A steered wheel's gears run in grease close above the tyres, and this piece is the wall around them. One gear measures 258 mm over its teeth and the other 72, with their axes 159 mm apart. A steel plate closes the space above and a thin steel cover closes it below, 54 mm apart. The plate has eight M5 threads: six on a 137 mm radius about the large gear, at 22.5, 67.5 and 112.5 degrees either side of the line that points away from the small one, and two on a 46 mm radius about the small gear, 120 degrees either side of the line toward the large one. The plate is 270 mm wide. The wall carries no load beyond the screws' clamping. 160 a year.

The shape is a closed wall round two unequal gears, tall and thin, with nothing to carry. Printing it in PA12 needs no tool, and nylon stands grease.

The inside follows both gears 2 mm from their teeth, joined by straight tangents, so little grease is needed to fill it. The wall is 4 mm thick. That makes it 270 mm wide over the large gear, just the plate's width.

Round the eight screws the wall swells to bosses of 7 mm radius over the full 54 mm height, so the long screws clamp solid columns. They are tightened to only 1 N m, with threadlocker: that pulls about 1 kN, or 8 MPa on a column's 123 mm². The 6 N m usual for M5 would pull about 7 kN, or 57 MPa, and crush the nylon, which yields near 45 MPa. Their holes are 5.8 mm for M5, because a print about 340 mm long scatters in size. Both end faces are flat and go on with liquid sealant.

The model, in OpenSCAD:

```openscad
// Gear case. With the steel plate above and the cover below it shuts the steering gears and their grease in. The large gear's axis is x = y = 0, and the cover's face is z = 0.

$fn = 360;

SEAT_Z = 410;
MODULE = 3;
TURNTABLE_TEETH = 84;
PINION_TEETH = 22;
STEER_X = -MODULE * (TURNTABLE_TEETH + PINION_TEETH) / 2;
GEAR_GAP = 2;
GEAR_CASE_T = 4;
GEAR_CASE_Z = 331;
GEAR_CASE_HOLE = 5.8;  // ISO 273 coarse, for the scatter of a large print
GEAR_CASE_SCREWS = concat(
    [for (p = pitch_circle(274, 8, 22.5)) if (p[0] > -100) p],
    [for (k = [1, 2]) [STEER_X, 0] + pitch_circle(92, 3)[k]]
);
MODULE_T = 25;

h = SEAT_Z - MODULE_T - GEAR_CASE_Z;
eps = 0.01;

function pitch_circle(pcd, count, start = 0) =
    [for (k = [0 : count - 1]) let (a = start + 360 * k / count) pcd / 2 * [cos(a), sin(a)]];

function gear_tip(teeth) = MODULE * (teeth + 2);

// The outline round turntable and pinion, this far from their tips.
module gear_room(spare) {
    hull() {
        circle(r = gear_tip(TURNTABLE_TEETH) / 2 + spare);
        translate([STEER_X, 0])
            circle(r = gear_tip(PINION_TEETH) / 2 + spare);
    }
}

module gear_case_plan() {
    gear_room(GEAR_GAP + GEAR_CASE_T);
    for (p = GEAR_CASE_SCREWS)
        translate(p)
            circle(r = 7);
}

difference() {
    linear_extrude(height = h)
        gear_case_plan();
    translate([0, 0, -eps])
        linear_extrude(height = h + 2 * eps) {
            gear_room(GEAR_GAP);
            for (p = GEAR_CASE_SCREWS)
                translate(p)
                    circle(d = GEAR_CASE_HOLE);
        }
}
```
